This shelf floors one row of a delivery robot's locker: four compartments, two on each side. Datum: middle of its underside, x across, y along.

- It lies on two rails, 20 wide, at x = ±210, with M4 threads at y = ±270. Flaps close against the rails' outer faces at x = ±220.
- Four bolt locks hang below at x = ±192, y = ±157.5. Each pushes a collar 12 by 13 up through the shelf and has M3 threads 28 either side along y.
- A centre wall is riveted on at x = 13, y = ±240. Cross walls are riveted at (55, 13), (178, 13) and their opposites (-55, -13), (-178, -13). Rivets are 3.2.
- The wall below stops 0.5 under the shelf. It has two tabs, 20 by 1.5, at x = 0, y = ±160.
- The row's ends need closing, inside y = ±315. The next shelf lies 182 higher; cables hang 6.3 under it and pass out over the ends.
- Goods: 120 N, and they must slide out freely.
- 20 a year.

Goods of 120 N spread over a flat 1.5 mm aluminium sheet, 400 mm between rails, would sag it by about 8 mm. Thicker sheet costs weight, so I use the closing walls as beams. The sheet's two ends fold up 174 mm high and 396 mm wide, and they stiffen the shelf across the rails. In the middle the sheet comes to rest on the wall below once it has sagged 0.5 mm. The end walls stop 8 mm under the next shelf, so the cables pass over.

The floor is 440 mm wide, flush with the rails. Everything else is laser-cut in 5052, which folds without cracking: four windows of 12.6 by 13.6 for the lock collars, two tab slots with 0.25 mm of play, 3.3 mm rivet holes and 3.4 mm holes for the screws of locks and rails. The screw holes are countersunk to 5.6 mm, so all these screws lie flush where the goods slide out. On the rails, M4 button heads would stand 2.2 mm above the floor in the compartments' mouths, and the cone of a countersunk M4 head, 2.2 mm deep, would come through the 1.5 mm sheet. So the rail screws are countersunk M3 x 6, and I ask the rails' designer for M3 nuts in the slots at y = ±270 instead of M4.

CAD program (build123d, mm):

```python
"""Third shelf."""

from build123d import *

CLEAR = {3: 3.4, 4: 4.5, 5: 5.5, 6: 6.6, 8: 9, 10: 11, 12: 13}  # clearance holes by thread
ON_FLOOR = (Align.CENTER, Align.CENTER, Align.MIN)
BASE_H = 352
LOAD_X = 178
LOAD_Y = 285
LOCKER_W = 450
LOCKER_L = 690
POST, RAIL = 30, 20
POST_X, POST_Y = (LOCKER_W - POST) / 2, (LOCKER_L - POST) / 2
INNER_X, INNER_Y = POST_X - POST / 2, POST_Y - POST / 2
FOOT_T = 6
POST_Z = BASE_H + FOOT_T
ROW_PITCH, TOP_RAIL_Z, FLOOR_Z = 182, 1202, POST_Z + RAIL
LEVELS = [*(TOP_RAIL_Z - k * ROW_PITCH for k in range(4)), FLOOR_Z]  # the rails' tops, from the ceiling down
RIGHT_ROWS = (3, 3, 2, 1)
LEFT_ROWS = (3, 2, 2, 1)
SHELF_T, SHELF_X, SHELF_Y, SHELF_SCREW_Y = 1.5, 220, 313, 270
RIVET_IN = 13
RIVET_HOLE = 3.3
TAB_L = 20
SPINE_RIVET_YS, SPINE_TAB_YS, DIVIDER_RIVET_XS, DIVIDER_TAB_X = (-240, 240), (-160, 160), (55, 178), 50
BOLT_X = 192
LOCK_COLLAR = (12, 13)
LOCK_SCREW_Y = 28
SCREW_SINK = 5.6  # for the countersunk M3 screws of locks and rails
UP = (0, 0, 1)
LEFT = (1, 0, 0)
BEHIND = (0, 1, 0)


def spot(origin, out=UP, across=None):
    """A place whose z points along out."""
    return Plane(origin, across or (BEHIND if abs(Vector(out).normalized().X) > 0.5 else LEFT), out).location


def grid(xs, ys):
    return [(x, y) for x in xs for y in ys]


def at_height(points, z):
    return [(*tuple(p)[:2], z) for p in points]


def both(size):
    return (-size, size)


def outline(*corners):
    """A polygon; a corner's third number is its radius."""
    with BuildSketch() as sketch:
        Polygon(*(c[:2] for c in corners), align=None)
        for x, y, radius in (c for c in corners if len(c) > 2 and c[2]):
            fillet(sketch.vertices().sort_by_distance((x, y, 0))[0], radius)
    return sketch.sketch


def bend_radius(t):
    return {3: 4, 5: 6.5}.get(t, t)


def strip(t, *points):
    """The section of bent sheet that lies left of the line through the points."""
    line = [Vector(p) for p in points]
    lefts = [Vector(UP).cross(b - a).normalized() for a, b in zip(line, line[1:])]
    mitres = [lefts[0], *((p + q) / (1 + p.dot(q)) for p, q in zip(lefts, lefts[1:])), lefts[-1]]
    tight, wide = bend_radius(t), bend_radius(t) + t
    radii = [(0, 0), *((wide, tight) if p.cross(q).Z > 0 else (tight, wide) for p, q in zip(lefts, lefts[1:])), (0, 0)]
    near = [(p.X, p.Y, r[0]) for p, r in zip(line, radii)]
    far = [(p.X + m.X * t, p.Y + m.Y * t, r[1]) for p, m, r in zip(line, mitres, radii)]
    return outline(*near, *far[::-1])


def drill(d, points, along=UP, depth=None):
    """Holes in the part being built: from each point to a depth, or through the sheet at that point."""
    with Locations(*(spot(p, along) for p in points)):
        Cylinder(d / 2, depth or 16, align=ON_FLOOR if depth else Align.CENTER, mode=Mode.SUBTRACT)


RAIL_L = 2 * INNER_Y


def flap_places(count):
    return [(k - (count - 1) / 2) * RAIL_L / count for k in range(count)]


def row_dividers(row):
    """The side (+1 left, -1 right) and y of each divider of a row."""
    return [(side, y + RAIL_L / count / 2) for side, count in ((1, LEFT_ROWS[row]), (-1, RIGHT_ROWS[row])) for y in flap_places(count)[:-1]]


def row_locks(row):
    return [(side, y) for side, count in ((1, LEFT_ROWS[row]), (-1, RIGHT_ROWS[row])) for y in flap_places(count)]


def lock_screws(row):
    return [(side * BOLT_X, y + dy) for side, y in row_locks(row) for dy in both(LOCK_SCREW_Y)]


def row_height(row):
    """From a shelf's top to the underside of the next. The ceiling hangs under its rails."""
    return LEVELS[row] - LEVELS[row + 1] - SHELF_T - (RAIL + SHELF_T) * (row == 0)


def row_rivets(row):
    return grid([RIVET_IN], SPINE_RIVET_YS) + [(side * x, y + side * RIVET_IN) for side, y in row_dividers(row) for x in DIVIDER_RIVET_XS]


def tab_slots(row):
    """Slots for the tabs of a row's walls."""
    with BuildSketch() as slots:
        with Locations(*grid([0], SPINE_TAB_YS)):
            Rectangle(SHELF_T + 0.25, TAB_L + 0.25)
        for side, y in row_dividers(row):
            with Locations((side * DIVIDER_TAB_X, y)):
                Rectangle(TAB_L + 0.25, SHELF_T + 0.25)
    return slots.sketch


row = 2

wall, last = row_height(row) + SHELF_T - (8 if row else 1), row == len(RIGHT_ROWS) - 1
with BuildPart() as sheet:
    extrude(Plane.YZ * strip(SHELF_T, (-SHELF_Y, wall), (-SHELF_Y, 0), (SHELF_Y, 0), (SHELF_Y, wall)), amount=INNER_X + 3, both=True)
    with BuildSketch():
        Rectangle(2 * SHELF_X, 2 * (SHELF_Y - 2 * SHELF_T))
    extrude(amount=SHELF_T)
    with BuildSketch():
        with Locations(*((side * BOLT_X, y) for side, y in row_locks(row))):
            Rectangle(LOCK_COLLAR[0] + 0.6, LOCK_COLLAR[1] + 0.6)
    extrude(amount=SHELF_T, mode=Mode.SUBTRACT)
    rail_screws = grid(both(POST_X), both(SHELF_SCREW_Y))
    with Locations(*at_height(lock_screws(row) + ([] if last else rail_screws), SHELF_T)):
        CounterSinkHole(CLEAR[3] / 2, SCREW_SINK / 2, 2 * SHELF_T, 90)
    drill(RIVET_HOLE, row_rivets(row))
    if last:
        drill(CLEAR[5], rail_screws)
        drill(20, grid(both(LOAD_X), both(LOAD_Y)))  # only in the lowest shelf: the way to the bolts under it
    else:
        extrude(tab_slots(row + 1), amount=SHELF_T, mode=Mode.SUBTRACT)

result = sheet.part
```
